This cover closes the gear room of a robot servo and holds the upper ends of three shafts. Positions run from the output axis, x away from the cable end; depths run down from the flat top; mm.
- Plan 40.5x20.3, from x −10.15 to 30.35; seam at depth 12.2.
- Tongues of the middle case, 0.9 thick and 37.9x17.6 outside, enter the rim between the screw posts and centre the cover: up to depth 11.3, and to 9.2 where x is over 5.1.
- Output bearing 6x12x3, depth 0.7–3.7, up to 330 N sideways; the 5.99 shaft passes through.
- Pin bush 6x2.3 at x 11.27, depth 1.55–3.85: 250 N.
- Sintered bush 4x2 at x 20.14, depth 1.85–3.85: 105 N.
- Gears: 17.2 across at x 0, depth 6.9–10.9; 14.8 across at x 11.27, from depth 4.0.
- A bracket lies flat on top, open for 15 round the shaft. Its 2 mm tapping screws go 4 deep at x 17.8, 20.85, 23.9, y ±7.2, and at x 27.9, y 0.
- Case screws, 2 mm, heads 3.4x1.3, at x −7.85 and 28.05, y ±7.7, below the top.
- Grease inside; 50,000 a year.

All three seats open downward, so one core can form them together and they stay in line. That makes a straight-pull moulding, in PA6-GF30 for stiffness round the bearing.

The bearing comes within 0.7 mm of the top. A boss 12.8 mm across and 0.5 mm high, inside the bracket's opening, leaves 1.2 mm over its outer ring. The bearing and the sintered bush are held by flats that crush; the pin bush has a round socket 0.04 mm tight.

The roof would be a 3.7 mm slab, which would sink and warp, so pockets core it to a 1.6 mm skin. Ribs run from the bearing housing to the walls and corners. Side walls are 1.3 mm at the rim, which leaves about 0.2 mm beside the large gear. Corner recesses 1.9 mm deep put the screw heads 0.6 mm under the bracket. The bracket holes are 1.6 mm across and 5 mm deep, in pads joined to the walls.

The part in CadQuery (millimetres):

```python
"""Top cover.

The origin is the middle of the whole case, on its underside: the flat top is at z = 40.
x runs toward the cable end, against the brief's x, and the output axis is at x = 10.1.
"""

import math
import cadquery as cq

LENGTH, WIDTH, HEIGHT = 40.5, 20.3, 40
CORNER_R = 1.5
HIGH_SEAM = 27.8
DRAFT = 0.6
RECESS_DRAFT = 2
EDGE_ANGLE, EDGE_HIGH = 30, 1.2  # chamfer round the top
SCREW_X, SCREW_Y = 17.95, 7.7
RECESS_R, RECESS_DEEP, RECESS_EDGE_R = 2.15, 1.9, 0.3
BOSS_D, BOSS_H, BOSS_EDGE_R = 12.8, 0.5, 0.35
SHAFT_HOLE = 6.3
BRACKET_D, BRACKET_Y = 1.6, 7.2  # for 2 mm tapping screws
BRACKET_X, BRACKET_PITCH, BRACKET_END_X = -10.75, 3.05, -17.8
DIMPLE_D, DIMPLE_END_D, DIMPLE_DEEP, DIMPLE_END_X, PIP_D, PIP_H = 3.1, 2.7, 0.35, -14.6, 1, 0.2
ROOM_L, ROOM_W, POST_R = 38, 17.7, 2.05  # inside of the shells
LIP_T = 0.8
LEAD_IN = 0.3
SKIN = 1.6
RIB_T = 1
INSIDE_CORNER_R, INSIDE_EDGE_R = 0.6, 0.4
SCREW_HOLE = 2.2
BRACKET_DEEP = 5
BRACKET_BOSS_R = 1.8
DECK, DECK_T, CEILING = 25.4, 2, 36.3  # floor and roof of the gear chamber
PINION_2, WHEEL_3 = (0.3, 11), (0.3, 48)  # module, count
PINION_3, OUTPUT_WHEEL = (0.5, 12), (0.5, 33)
CENTRE_PLAY = 0.02
PINION_1_L = 3.2
PINION_3_L = 7
FILM = 0.05
END_FLOAT = 0.15
PIN_D = 2
BUSH_D = 6
BUSH_H = 2.3
BUSH_TIGHT = 0.04
SINTER_D = 4
SINTER_H = 2
BUSH_EDGE, TIP_RELIEF_D = 0.2, 2.6
OUTPUT_X = 10.1
BEARING_D = 12
BEARING_W = 3
RECESS_D = 10.8
RING_RELIEF = 0.2
HOUSING_T = 1.2
SEAT_FLATS = 12
FLATS_TIGHT = 0.08


def pitch_d(gear):
    module, count = gear
    return module * count


MIDDLE_X = OUTPUT_X - (pitch_d(OUTPUT_WHEEL) + pitch_d(PINION_3)) / 2 - CENTRE_PLAY
MOTOR_X = MIDDLE_X - (pitch_d(WHEEL_3) + pitch_d(PINION_2)) / 2 - CENTRE_PLAY
UNDER_DECK = DECK - DECK_T
GEAR_1_Z = UNDER_DECK + BUSH_H + FILM
GEAR_3_Z = GEAR_1_Z + PINION_1_L + FILM
GEAR_TOP = GEAR_3_Z + PINION_3_L
COVER_BUSH_Z = GEAR_TOP + END_FLOAT
CORNERS = [(a * SCREW_X, b * SCREW_Y) for a, b in ((1, 1), (-1, 1), (-1, -1), (1, -1))]
BRACKET_HOLES = [(BRACKET_X + k * BRACKET_PITCH, s * BRACKET_Y) for s in (1, -1) for k in (-1, 0, 1)] + [(BRACKET_END_X, 0)]


def lean(height, angle=DRAFT):
    return height * math.tan(math.radians(angle))


def drafted(low, high, origin, height):
    """A body with sloping walls between two plans, the low one at the origin given."""
    return (
        cq.Workplane("XY", origin=origin)
        .placeSketch(low, high.moved(cq.Location((0, 0, height))))
        .loft(ruled=True)
    )


def rounded(length, width, radius):
    return cq.Sketch().rect(length, width).vertices().fillet(radius)


def seat(d, depth, relief_d, relief, edge, flats=True):
    """The room for a pressed ring, along z from its mouth: lead-in, seat, shoulder."""
    across = d - (FLATS_TIGHT if flats else BUSH_TIGHT)
    if flats:
        over_corners = across / math.cos(math.pi / SEAT_FLATS)
        room_for = cq.Workplane("XY").polygon(SEAT_FLATS, over_corners).extrude(depth)
    else:
        room_for = cq.Workplane("XY").circle(across / 2).extrude(depth)
    lead_in = cq.Solid.makeCone(across / 2 + edge, across / 2 - edge, 2 * edge)
    shoulder_room = cq.Workplane("XY").circle(relief_d / 2).extrude(depth + relief)
    return room_for.union(cq.Workplane(obj=lead_in)).union(shoulder_room)


def room(length, width, inset=0.0):
    """The inside of a shell between the four screw posts, with its corners rounded."""
    a, b = length / 2 - inset, width / 2 - inset
    x, y = SCREW_X - POST_R - inset, SCREW_Y - POST_R - inset
    points = [
        (a, y), (x, y), (x, b),
        (-x, b), (-x, y), (-a, y),
        (-a, -y), (-x, -y), (-x, -b),
        (x, -b), (x, -y), (a, -y),
        (a, y),
    ]
    posts = cq.selectors.BoxSelector((-x - 0.1, -y - 0.1, -1), (x + 0.1, y + 0.1, 1))
    return (
        cq.Sketch()
        .polygon(points)
        .vertices(">X or <X or >Y or <Y")
        .fillet(INSIDE_CORNER_R - inset)
        .reset()
        .vertices(posts)
        .fillet(POST_R + inset)
    )


def outline(inset=0.0):
    return rounded(LENGTH - 2 * inset, WIDTH - 2 * inset, CORNER_R - inset)


def side_pad(grow=0.0):
    """Plastic round a row of bracket holes."""
    reach = 2 * BRACKET_BOSS_R
    return rounded(4 * BRACKET_PITCH + reach + 2 * grow, 2 * reach + 2 * grow, BRACKET_BOSS_R + grow)


def end_pad(grow=0.0):
    """Plastic round the bracket hole at the end."""
    return cq.Sketch().slot(2 * BRACKET_BOSS_R, 2 * (BRACKET_BOSS_R + grow))


shoulder = HEIGHT - EDGE_HIGH
inset = lean(shoulder - HIGH_SEAM)
top_inset = inset + lean(EDGE_HIGH, EDGE_ANGLE)
bushes = [(MIDDLE_X, BUSH_D, BUSH_H, False), (MOTOR_X, SINTER_D, SINTER_H, True)]

cover = (
    drafted(outline(), outline(inset), (0, 0, HIGH_SEAM), shoulder - HIGH_SEAM)
    .union(drafted(outline(inset), outline(top_inset), (0, 0, shoulder), EDGE_HIGH))
    .union(cq.Workplane("XY", origin=(OUTPUT_X, 0, HEIGHT)).circle(BOSS_D / 2).extrude(BOSS_H))
    .faces(">Z")
    .edges()
    .fillet(BOSS_EDGE_R)
)

# Screw recesses
recess_h = RECESS_DEEP + BOSS_H
wider = lean(recess_h, RECESS_DRAFT)
for x, y in CORNERS:
    place = (x + math.copysign(RECESS_R, x), y + math.copysign(RECESS_R, y), HEIGHT - RECESS_DEEP)
    low = rounded(4 * RECESS_R, 4 * RECESS_R, RECESS_R)
    high = rounded(4 * RECESS_R + 2 * wider, 4 * RECESS_R + 2 * wider, RECESS_R + wider)
    cover = cover.cut(drafted(low, high, place, recess_h))
cover = (
    cover.edges()
    .filter(lambda e: abs(e.Center().z - HEIGHT) < FILM and e.Length() < 2 * RECESS_R)
    .fillet(RECESS_EDGE_R)
)

# Gear chamber
chamber_h = CEILING - HIGH_SEAM
chamber = (
    drafted(room(ROOM_L, ROOM_W), room(ROOM_L, ROOM_W, lean(chamber_h)), (0, 0, HIGH_SEAM), chamber_h)
    .faces(">Z")
    .edges()
    .fillet(INSIDE_EDGE_R)
)
cover = cover.cut(chamber)

# Plastic round the bracket holes, joined to the walls
pad_z = HEIGHT - BRACKET_DEEP - RIB_T
pad_h = CEILING - pad_z
pad_x, pad_y = BRACKET_X - BRACKET_PITCH, BRACKET_Y + BRACKET_BOSS_R
within = cq.Workplane("XY").box(ROOM_L + LIP_T, ROOM_W + LIP_T, 2 * HEIGHT)
for pad, x, y in (
    (side_pad, pad_x, pad_y),
    (side_pad, pad_x, -pad_y),
    (end_pad, BRACKET_END_X - BRACKET_BOSS_R, 0),
):
    body = drafted(pad(-lean(pad_h)), pad(), (x, y, pad_z), pad_h)
    cover = cover.union(body.intersect(within))

# Pockets that core the roof between bearing housing, bush bosses and ribs
pocket_h = HEIGHT - SKIN - CEILING
start = BRACKET_END_X + BRACKET_BOSS_R + LEAD_IN
end = ROOM_L / 2 - INSIDE_CORNER_R
plan = (
    cq.Sketch()
    .push([((start + end) / 2, 0)])
    .rect(end - start, ROOM_W - 2 * INSIDE_CORNER_R)
    .reset()
    .rect(LENGTH, RIB_T, mode="s")
    .push([(OUTPUT_X, 0)])
    .circle(BEARING_D / 2 + HOUSING_T, mode="s")
)
for turn in (-45, 0, 45):  # ribs from the housing to walls and posts
    plan = plan.rect(HOUSING_T, LENGTH, angle=turn, mode="s")
plan = (
    plan.reset()
    .push([((OUTPUT_X + MIDDLE_X) / 2, 0)])
    .rect(OUTPUT_X - MIDDLE_X, 2 * PIN_D, mode="s")
    .reset()
)
for x, d, _, _ in bushes:
    plan = (
        plan.push([(x, 0)])
        .circle(d / 2 + HOUSING_T, mode="s")
        .rect(RIB_T, WIDTH, mode="s")
        .reset()
    )
post_r = RECESS_R + RIB_T
posts = (
    cq.Workplane("XY", origin=(0, 0, CEILING))
    .rarray(2 * (SCREW_X + post_r), 2 * (SCREW_Y + post_r), 2, 2)
    .rect(4 * post_r, 4 * post_r)
    .extrude(pocket_h)
    .edges("|Z")
    .fillet(post_r)
)
pockets = cq.Workplane("XY", origin=(0, 0, CEILING)).placeSketch(plan).extrude(pocket_h).cut(posts)
for side in (1, -1):
    pockets = pockets.cut(
        cq.Workplane("XY", origin=(pad_x, side * pad_y, CEILING))
        .placeSketch(side_pad(LEAD_IN))
        .extrude(pocket_h)
    )
cover = cover.cut(pockets)

# Bearing seat and bush sockets
cover = cover.cut(
    seat(BEARING_D, BEARING_W, RECESS_D, RING_RELIEF, LEAD_IN).translate((OUTPUT_X, 0, CEILING))
).cut(cq.Workplane("XY", origin=(OUTPUT_X, 0, CEILING)).circle(SHAFT_HOLE / 2).extrude(HEIGHT))
for x, d, height, flats in bushes:
    socket = seat(d, COVER_BUSH_Z + height - CEILING, TIP_RELIEF_D, LEAD_IN, BUSH_EDGE, flats)
    cover = cover.cut(socket.translate((x, 0, CEILING)))

cover = cover.cut(
    cq.Workplane("XY", origin=(0, 0, HEIGHT - BRACKET_DEEP))
    .pushPoints(BRACKET_HOLES)
    .circle(BRACKET_D / 2)
    .extrude(BRACKET_DEEP)
)

# Screw holes with draft
screw_h = HEIGHT - RECESS_DEEP - HIGH_SEAM
for x, y in CORNERS:
    hole = cq.Solid.makeCone(
        SCREW_HOLE / 2 + lean(screw_h), SCREW_HOLE / 2, screw_h, cq.Vector(x, y, HIGH_SEAM)
    )
    cover = cover.cut(cq.Workplane(obj=hole))

# Two dimples, each with a pip
for x, d in ((MIDDLE_X, DIMPLE_D), (DIMPLE_END_X, DIMPLE_END_D)):
    ball = (d**2 / 4 + DIMPLE_DEEP**2) / (2 * DIMPLE_DEEP)
    cover = cover.cut(cq.Workplane("XZ", origin=(x, 0, HEIGHT - DIMPLE_DEEP + ball)).sphere(ball))
    pip = cq.Solid.makeCone(
        PIP_D / 2 + PIP_H / 2,
        PIP_D / 2 - PIP_H / 2,
        2 * PIP_H,
        cq.Vector(x, 0, HEIGHT - DIMPLE_DEEP - PIP_H),
    )
    cover = cover.union(cq.Workplane(obj=pip))

result = cover
```
